Twenty wires pass through the middle of a hollow robot joint. They need a lining that keeps them off the fast rotor and also carries the output's angle back to a sensor at the rear.

Distances run from the shoulder in the output hub on which the lining stops.
- Output hub: bore 22.04 mm, from 0 to 24. The lining turns with it, at up to 120°/s.
- Rotor: bore 24 mm, up to 2000 rpm round the lining.
- A plastic bush in the rotor's tail, 22.02 mm bore once pressed in, steadies the lining from 160 to 165.
- Magnetic ring for the sensor: bore 21.4 H6, from 165.5 to 168.5; it must sit square and run true.
- Circuit board with a 24 mm hole, from 172 to 174; the wires must be clear of its edge.
- At least 18 mm of clear bore, without sharp edges.
- Up to 80 °C; 600 a year.

Aluminium tube of 22 x 19 mm fits both ends of the problem: it slides into the hub's bore with 0.04 mm for adhesive, and leaves the wires 19 mm. It also clears the rotor by 1 mm all round. But drawn tube can be about 0.1 mm over or under its size, and one that is more than 0.04 mm over would not go into the hub. So the lining starts as drawn tube of 25 x 19 mm, its outside is turned to 22 mm over the whole length, and only the bore stays as drawn.

The tail has two seats, turned in one chucking so that they run true to each other. The first is a 21.85 mm journal for the bush, with 0.17 mm of play, because rotor and tube turn at very different speeds and the plastic swells when warm. The second is 21.36 mm across, for the magnetic ring, which stops against the small shoulder between them. The wall there is under 1.2 mm, too thin for a press fit, so the ring is bonded.

The tube is 175 mm long and ends 1 mm beyond the board, which keeps the wires off the board's edge. Its rims are chamfered.

CAD program (build123d, mm):

```python
"""Cable tube 32. It stands on z = 3, which is the shoulder in the hub (the brief's 0), with its tail up."""

import math
from collections import namedtuple
from types import SimpleNamespace
from build123d import *

class Sizes(SimpleNamespace):
    """A set of named sizes."""
    __hash__ = object.__hash__


SEAM = 1  # gap between two links
FIT = 0.04  # comes off the magnetic ring's bonded seat; the ring's bore is H6
EDGE = 0.4  # lead-in chamfer
SUNK = 0.4  # countersunk heads lie this far under a round face
PITCH = {2.5: 0.45, 3: 0.5, 4: 0.7, 5: 0.8, 6: 1, 8: 1.25, 10: 1.5, 12: 1.75, 16: 1.5, 23: 1}
CLEARANCE = {2.5: 2.9, 3: 3.4, 4: 4.5, 5: 5.5, 6: 6.6, 8: 9, 10: 11}
SUNK_HEAD = 2.24  # ISO 10642: head over thread
SEAL_WIDTH = 4
LIP = 1  # shoulder behind a bearing
REAR_WALL, BRAKE_RECESS = 7.5, 1  # the rear bearing stands out of its wall and centres the brake
WAVE_HIGH = 1  # spring before the front bearing: 2 mm free, 30 N as fitted; each cartridge gives its waves and its thickness
JOURNAL_UNDER = 0.15
FLANGE_END = 5.5
SENSOR_RECESS = 1.5
TUBE_STEP, JOURNAL_RUN_OUT = 0.6, 1.5
STANDOFF = 12
CAP_STANDOFF = 20
BOARD_THICK = 2
HEAD = (4.5, 9, 3)  # encoder read head: across the track, along it, high
HEAD_GAP = 0.5
BUSH_LENGTH = 5
BALL_BEARINGS = {"6705": (25, 32, 4, 7), "6706": (30, 37, 4, 8), "6708": (40, 50, 6, 23),
                 "6804": (20, 32, 7, 18), "6805": (25, 37, 7, 22), "6806": (30, 42, 7, 26)}  # bore, outside, width, grams
LARGE_BOARD = Sizes(name="large", d=90, hole=24, post_pcd=58, tracks=(15.5, 22), spurs=2,
                    sockets=dict(branch=(34, 90, 180), tube=(28.5, 217, 90), sensor=(18, 164, 90), motor=(33, 0, 90), brake=(39, 50, 0), thermistor=(36, 20, 0)))


def cartridge(**given):
    """The sizes of a cartridge, with the depths at which its pieces stack. Its rated torque is the motor's, times the ratio, at 80% efficiency."""
    j = Sizes(**given)
    j.case_d, j.mouth_d = j.flange_d + 6, j.flange_d + 7
    j.z_flange = -SEAM - j.spigot
    j.z_radial = -SEAM - j.spigot / 2 - 0.5
    j.z_sensor = j.z_seat - j.sensor_l
    j.z_spokes = j.z_sensor + SENSOR_RECESS
    j.z_shim = j.z_sensor - j.hub_t - 1
    j.z_roller = j.z_shim - j.roller[2]
    j.z_lip = j.z_roller - j.lip_t
    j.z_web = j.z_flange + j.hub_m + 0.5
    j.z_clamp = FLANGE_END + 1 + j.m
    j.z_split = j.z_clamp + j.clamp_t
    j.z_spline = j.z_seat + j.cup_depth
    j.z_shield = j.z_spline + j.spline_w
    j.z_motor = j.z_shield + j.plate_t
    j.z_nose = j.z_spline + j.cam_web
    j.z_front = j.z_shield + 1 + SEAL_WIDTH + LIP + WAVE_HIGH
    j.z_collar = j.z_front + BALL_BEARINGS[j.front][2] + 1
    j.z_stack = j.z_collar + 2
    j.z_wall = j.z_stack + j.stack + j.winding + 1
    j.z_leads = j.z_stack + j.stack + j.winding / 2
    j.z_brake = j.z_wall + REAR_WALL
    j.z_hub = j.z_brake + BRAKE_RECESS
    j.z_rear = j.z_hub - BALL_BEARINGS[j.rear][2]
    j.z_back = j.z_brake + j.brake_l
    j.z_clip = j.z_back - 3
    j.z_tail = j.z_back + 5
    j.z_board = j.z_back + STANDOFF
    j.z_track = j.z_board - HEAD[2] - HEAD_GAP
    j.z_top = j.z_board + BOARD_THICK
    j.z_bridge = j.z_back + CAP_STANDOFF
    return j


LARGE = cartridge(
    size=32, m=5, seam_m=5, hub_m=6, cup_m=8, count=12, hub_count=12, flange_d=138, flange_bore=78, bridge_pcd=90, spigot=15, band_d=154, mount_pcd=134, pilot_d=118, z_seat=41, land=18,
    sensor_d=106, sensor_l=13, sensor_t=7, sensor_pcd=94, window=(28, 40), spoke=6, hub_t=10, hub_pcd=64, hub_d=88, hub_pilot=44,
    roller=(80, 120, 16), roller_kn=42.1, lip_t=4, clamp_t=10, cup_room=90,
    spline_d=110, spline_w=14, spline_pcd=100, teeth_d=81.28, cup_depth=24, boss_d=52, boss_t=4, boss_bore=26, boss_pcd=40, cam_web=5, cam_m=3, cam_pcd=31,
    plate_t=4, nose_d=38, front="6708", wave=(6, 0.25), rear="6806", shaft_bore=24, tube=(22, 19),
    motor_d=85, stack=34, winding=5.5, gap_d=63, rotor_bore=51, lead_hole=9, torque=3.5, amps=18, rpm=2000,
    brake_d=84, brake_l=20, brake_pcd=74, brake_nm=5, board=LARGE_BOARD, rated=280, peak=346,
    screws=dict(mount=40, clamp=16, sensor=16, flange=25, radial=16, cup=16, spline=30, cam=10, brake=25),
    grams=dict(spline=445, cup=125, cam=250, outer=402, inner=298, stack=525, windings=120, magnets=255, brake=560, ring=57, clip=3, foil=0.4))
DOWN = (Align.CENTER, Align.CENTER, Align.MAX)
Radial = namedtuple("Radial", "kind d across count start z depth through pitch", defaults=[False, None])


def polar(radius, angle, z=0):
    return (radius * math.cos(math.radians(angle)), radius * math.sin(math.radians(angle)), z)


def angles(holes):
    return [holes.start + 360 * k / holes.count for k in range(holes.count)]


def mouths(holes):
    """A place for each hole, on the face that it enters, with z pointing out of the material."""
    if isinstance(holes, Radial):
        return [Rot(0, 0, a) * Pos(holes.across / 2, 0, holes.z) * Rot(0, 90, 0) for a in angles(holes)]
    return [Pos(polar(holes.pcd / 2, a, holes.z)) * Rot(180 * (holes.way > 0), 0, 0) for a in angles(holes)]


def tap_drill(thread, depth):
    """Diameter and depth of the hole under a blind thread."""
    return round(thread - PITCH[thread], 2), depth + 2 * PITCH[thread]


def drills(patterns):
    """What the drills, taps and countersinks of these patterns take away."""
    cutters = []
    for holes in patterns:
        over = 0.3 * isinstance(holes, Radial)
        with BuildPart() as cutter:
            with Locations((0, 0, over)):
                Cylinder((CLEARANCE[holes.d] if holes.kind == "sink" else holes.d) / 2, holes.depth + over, align=DOWN)
                if holes.kind == "sink":
                    mouth = SUNK_HEAD * holes.d / 2 + SUNK + over
                    Cone(1, mouth, mouth - 1, align=DOWN)
            if holes.kind == "tap" and not holes.through:
                core, depth = tap_drill(holes.d, holes.depth)
                Cylinder(core / 2, depth, align=DOWN)
            if holes.kind == "ream" and not holes.through:
                Cylinder(holes.d / 2 - 0.1, holes.depth + 0.6, align=DOWN)
        cutters += [at * cutter.part.solid() for at in mouths(holes)]
    return cutters


def chamfered(corners, edge=EDGE):
    points = []
    for before, corner, after in zip(corners[-1:] + corners, corners, corners[1:] + corners[:1]):
        come, go = Vector(corner) - Vector(before), Vector(after) - Vector(corner)
        size = min(edge, 0.4 * come.length, 0.4 * go.length)
        if corner[0] > 0 and size > 0.15 and come.normalized().cross(go.normalized()).Z > 0.99:
            points += [tuple(Vector(corner) + way.normalized() * size)[:2] for way in (-come, go)]
        else:
            points.append(corner)
    return points


def turned(section, holes=()):
    """A half section revolved about z, and drilled."""
    cutters = drills(holes)
    with BuildPart() as piece:
        with BuildSketch(Plane.XZ):
            Polygon(*section, align=None)
        revolve(axis=Axis.Z)
        if cutters:
            add(cutters, mode=Mode.SUBTRACT)
    return piece.part


def tube_seat(j):
    return j.tube[0] - TUBE_STEP


def cable_tube(j):
    """Its tail has a journal for the bush, and the seat of the output's encoder ring."""
    start, first, shoulder, end = j.z_roller + 2, j.z_tail - BUSH_LENGTH - 1, j.z_tail + 0.5, j.z_top + 1
    r, bore, journal, seat = (size / 2 for size in (*j.tube, j.tube[0] - JOURNAL_UNDER, tube_seat(j) - FIT))
    return chamfered([(r, start), (r, first - JOURNAL_RUN_OUT), (journal, first), (journal, shoulder), (seat, shoulder), (seat, end), (bore, end), (bore, start)], 0.2), []


j = LARGE

result = turned(*cable_tube(j))
```
